Webbing 50 mm wide and 1.5 mm thick holds the root of an air-cuff fan. It turns round the end of a 6 mm aluminium plate and lies flat on the plate's back, where it has to be held. The fan pulls on it with up to 900 N, again and again.

The plate has two M4 threads, 30 mm apart and 10 mm in from its end; the webbing has matching holes. Screws are M4 × 10 button heads and may not come through the plate's front, where a cuff lies. The clamping piece must spread their force over the webbing's whole width without cutting it. Eight a year.

Two screws alone would tear out of webbing, so a bar has to press it over its full 50 mm. With friction of about 0.3 on both faces, holding 900 N takes 900/0.6 = 1,500 N of clamping, or 750 N a screw, which is modest for M4. The turn round the plate's end takes some of the pull as well.

The bar is 12 mm wide, which leaves 3.75 mm beside each 4.5 mm hole. It is 4 mm thick, to stay stiff between the screws and out to the webbing's edges. With 1.5 mm of webbing, an M4 × 10 screw then reaches 4.5 mm into the 6 mm plate and stays short of the cuff.

I cut it from 6061-T6 plate by laser. The corners have a 2 mm radius, and tumbling rounds the edges that press on the webbing.

The part in FreeCAD (millimetres):

```python
"""Web clamp."""

import FreeCAD as App
import Part
from FreeCAD import Vector

CLEAR = {3: 3.4, 4: 4.5, 5: 5.5, 6: 6.6}
ROOT_W = 50
WEB_CLAMP_W = 12
WEB_CLAMP_T = 4
WEB_CLAMP_SCREWS = (-15, 15)


def panel(x0, x1, y0, y1, t, r):
    box = Part.makeBox(x1 - x0, y1 - y0, t, Vector(x0, y0, 0))
    corners = [e for e in box.Edges if abs(e.BoundBox.ZLength - t) < 0.01]
    return box.makeFillet(r, corners)


hole = CLEAR[4]

part = panel(-WEB_CLAMP_W / 2, WEB_CLAMP_W / 2, -ROOT_W / 2, ROOT_W / 2, WEB_CLAMP_T, 2)
for y in WEB_CLAMP_SCREWS:
    part = part.cut(Part.makeCylinder(hole / 2, WEB_CLAMP_T + 2, Vector(0, y, -1)))

result = part
Part.show(result)
```
